A drinks kiosk has a canopy that hangs forward from two pairs of steel posts, and this part ties one canopy beam to one pair. Measured back from the front post's front face and up from the beam's underside, the posts fill 0 to 60 and 166 to 226 mm and end at height 0; the beam, a steel tube 180 mm high, runs above them and ends at 226 mm, inboard of the posts by a gap that the part may set, up to 10 mm. A cross rail meets the posts' inner faces with its top 229 mm below the beam, a wall panel stands 12 mm ahead of the posts, doors close against their rear faces, and the beam brings a lasting 2.9 kN that acts 850 mm ahead of the posts' front; 48 are needed a year, for indoor use.

The posts stop where the beam begins, so at that level this part alone carries the canopy. The load acts 850 + 113 = 963 mm ahead of the part's middle, which makes 2.8 kN m.

A flat plate in the gap between beam and posts takes this in its own plane. I use the full depth of the posts, 226 mm, and 8 mm of S235: W = 8 × 226² / 6 = 68,100 mm³, so 41 MPa in bending and under 2 MPa from the weight. That is far below the 235 MPa yield.

The plate is 400 mm high. It covers the beam's whole 180 mm, and laps the posts by 220 mm, which ends 9 mm above the cross rail. These laps leave long weld seams on both neighbours.

It is a plain rectangle cut by laser, without holes or bends, as welding holds it. Left and right are the same piece. It is powder coated with the frame.

CAD program (CadQuery, mm):

```python
"""Head gusset.

x runs back from the wall panel's front face, which lies 24 mm ahead of the posts' front;
y runs up from the floor, which lies 2419 mm below the beam's underside.
"""

import cadquery as cq

LENGTH = 2100
HEIGHT = 2600
FRONT = -1840
CEILING = 2395
PANEL = 12
SHELL = 2 * PANEL  # the ceiling panel and its backing; the posts' front also lies so far behind the wall panel's front face
OVER = CEILING + SHELL
ROOF = 1
CROWN = HEIGHT - ROOF - OVER
FRAME_BACK = FRONT + LENGTH - 10
GUSSET = 8
GUSSET_DROP = 220

u = (SHELL, FRAME_BACK)
v = (OVER - GUSSET_DROP, OVER + CROWN)
thick = GUSSET

result = (
    cq.Workplane("XY")
    .moveTo(sum(u) / 2, sum(v) / 2)
    .rect(u[1] - u[0], v[1] - v[0])
    .extrude(thick)
)
```
